Each of two cabinet doors closes flush with the wall round it and is held by a quarter-turn lock. This part ends the door's closing travel and gives the lock's cam something to catch.

Measured from the lock's spindle toward the door's free edge, and inward from the door's outer face:
- The door's sheet is 1.5 mm thick and ends at 42 mm.
- A steel post of 40 mm square tube has its side face at 57 mm and its outer face 1.5 mm in.
- The cam is 18 mm wide, reaches out to 49 mm, and its catching face lies 10 mm in.
- The lock's nut takes up 15.6 mm round the spindle.
- Someone may pull on the locked door with 200 N.
- 400 a year.

One small plate can do both jobs: the door rests on its front, and the cam turns in behind its back. The depth between them settles the thickness. From 1.5 to 10 mm there are 8.5 mm, so 8 mm plate leaves the cam 0.5 mm of play.

It is laser-cut from S235 and welded to the post's side. At 34 mm wide it reaches from the post to 23 mm from the spindle. That gives the door 19 mm to lie on and the cam 26 mm of overlap, and it stays 7 mm clear of the nut. The height of 60 mm is over three times the cam's width, so the height of the lock need not be exact.

A 200 N pull at the plate's far edge gives 200 x 34 / 640 mm³ = 11 MPa at the post. The corners are rounded 2 mm.

The part in FreeCAD (millimetres):

```python
"""Door stop. The origin is the middle of its back, 40 mm from the lock's spindle and 9.5 mm in from the door's outer face; z points out of the cabinet."""

import FreeCAD as App
import Part
from FreeCAD import Vector

DOOR_STOP = (34, 60, 8)

width, length, thickness = DOOR_STOP
plate = Part.makeBox(width, length, thickness, Vector(-width / 2, -length / 2, 0))
corners = [e for e in plate.Edges if e.BoundBox.ZLength > thickness / 2]

result = plate.makeFillet(2, corners)
Part.show(result)
```
